Two parallel round racks in an indexer must move in opposite directions: push one in, and the other comes out. A pinion between them does this, and also lets oil through to the spindle below. Heights are from the plane of the two rack axes.

- Racks: module 1, 20 degrees, pitch lines 18 mm apart; the narrower is 5.2 mm wide at its pitch line. Travel up to 5.8 mm.
- Well: 22 mm across, floor 5.1 below.
- Bearings: 8 mm holes, one going down from the floor, one in a cap from 5.4 to 8.9 above.
- Oil enters above the upper bearing and must leave through the lower hole.
- Load: 30 N at the teeth, 700 N at each rack if the mechanism is forced.
- 1,000 a year.

With 18 mm between the pitch lines, module 1 gives 18 teeth, just enough to avoid undercut at 20 degrees. The tip circle is 20 mm, which leaves 1 mm all round in the well.

Pinion and stubs are one piece, turned from 16MnCr5, hobbed and case-hardened. Forced, a tooth carries 700 N over the 5.2 mm of the narrow rack: 700 / (5.2 × 1 × 0.31) = about 430 MPa at the root, which asks for a strong core under the hard skin.

The toothed part is 10 mm wide, more than either rack, so it needs no exact height; it floats 0.5 mm between floor and cap. The stubs are 7.96 mm, for 0.04 clearance, and reach 5 mm down and 3.5 mm up. The lower one is the longer, as its hole has the depth.

A 3 mm hole runs through the whole length and carries the oil.

The model, in build123d:

```python
"""Pinion."""

from math import acos, cos, pi, radians, sin, tan
from build123d import *

PLAY = 0.04
MODULE = 1
PINION_TEETH = 18
BACKLASH = 0.1
PINION_W = 10
STUB_D = 8
STUB_UP = 3.5
STUB_DOWN = 5
OIL_D = 3
PITCH_R = MODULE * PINION_TEETH / 2
BASE = (Align.CENTER, Align.CENTER, Align.MIN)

base, tip, root = PITCH_R * cos(radians(20)), PITCH_R + MODULE, PITCH_R - 1.25 * MODULE
involute = lambda r: tan(acos(base / r)) - acos(base / r)
half = lambda r: (pi * MODULE / 2 - BACKLASH) / (2 * PITCH_R) + involute(PITCH_R) - involute(r)
flank = [(r * cos(half(r)), r * sin(half(r))) for r in (base + (tip - base) * k / 4 for k in range(5))]
with BuildSketch() as tooth:
    with BuildLine():
        Line((0, 0), flank[0])
        Spline(*flank)
        RadiusArc(flank[-1], (tip, 0), tip)
        mirror(about=Plane.XZ)
    make_face()
with BuildPart() as pinion:
    with BuildSketch():
        Circle(root)
        with PolarLocations(0, PINION_TEETH):
            add(tooth.sketch)
    extrude(amount=PINION_W / 2, both=True)
    with Locations((0, 0, -PINION_W / 2 - STUB_DOWN)):
        Cylinder((STUB_D - PLAY) / 2, STUB_DOWN + PINION_W + STUB_UP, align=BASE)
    Hole(OIL_D / 2)

result = pinion.part
```
